- A vehicle's side cover is a 1.5 mm steel wall, 752 mm long and 202 high, standing on a frame. This part stiffens it from inside. Two per vehicle, 400 a year.
- Datum: the wall's inner face, the middle of its length, and the frame's top.
- Behind the wall a lifting top carries an apron. Its outer face is 3.5 mm from the wall. Within 357 mm of the middle its lower edge comes down to 136 mm; farther out it hangs lower.
- Up to 160 mm above the frame, other moving parts begin 50 mm in from the wall.
- The cover's own foot is held by M5 screws with 9.5 mm heads, 12.5 mm in from the wall, at the middle and 320 mm either side. They are driven from above, with this part in place.
- A push of 100 N at mid-length must not press the wall onto the apron.
- Painted together with the cover.

Only 3.5 mm is free beside the apron, but there is depth below it. So the stiffness goes into a flat flange that points inward under the apron, and only a thin leg stands against the wall.

The part is an angle of 1.5 mm DC01, the cover's own material, so it spot-welds and paints with it. The leg is 25 high and leaves 2 mm to the apron. The flange is 28 deep. With its underside set at 132, its top is 2.5 below the apron's lowest position.

As a beam on its own the angle has about 6,100 mm⁴. Held at its ends, it gives 100 x 704³ / (48 x 210,000 x 6,100) = 0.6 mm under the push, less than the 2 mm gap. Its length of 704 stops 5 short of the deeper apron at each end.

Three 11 mm holes lie over the foot screws, wide enough for the screw's head as well as the driver.

The model, in build123d:

```python
"""Cover stiffener. y = 0 is the wall's inner face; z = 0 is the flange's underside, 132 above the frame's top."""

from build123d import *

COVER_T = 1.5
FOOT_SCREW_IN = 14
STIFFENER_L = 704
STIFFENER_W = 28
STIFFENER_H = 25
SIDE_FOOT_SCREWS = (-320, 0, 320)


def holes(d, spots, plane=Plane.XY, depth=None):
    with Locations(*[plane.location * Pos(*s) for s in spots]):
        Hole(d / 2, depth)


def folded(points, t, r, plane=Plane.XY):
    """The section of a folded sheet: the metal lies left of the points, and r is the inside radius of its bends."""
    face = [Vector(*p) for p in points]
    ways = [(b - a).normalized() for a, b in zip(face, face[1:])]
    lefts = [Vector(-w.Y, w.X) for w in ways]
    back = [p + m * t for p, m in zip(face, [lefts[0], *((a + b) / (1 + a.dot(b)) for a, b in zip(lefts, lefts[1:])), lefts[-1]])]
    with BuildSketch(plane) as sketch:
        Polygon(*face, *back[::-1], align=None)
        for k in range(1, len(face) - 1):
            outer, inner = (face[k], back[k]) if ways[k - 1].cross(ways[k]).Z > 0 else (back[k], face[k])
            fillet(sketch.vertices().sort_by_distance(outer)[0], r + t)
            fillet(sketch.vertices().sort_by_distance(inner)[0], r)
    return sketch.sketch


def angle_bracket(width, foot, high, t, r=None):
    """The heel lies along x; the foot points to +y."""
    with BuildPart() as bracket:
        extrude(folded([(0, high), (0, 0), (foot, 0)], t, r or t, Plane.YZ), amount=width / 2, both=True)
    return bracket.part


with BuildPart() as stiffener:
    add(angle_bracket(STIFFENER_L, STIFFENER_W, STIFFENER_H, COVER_T))
    holes(11, [(x, FOOT_SCREW_IN - COVER_T) for x in SIDE_FOOT_SCREWS])  # the driver reaches the foot's screws through these

result = stiffener.part
```
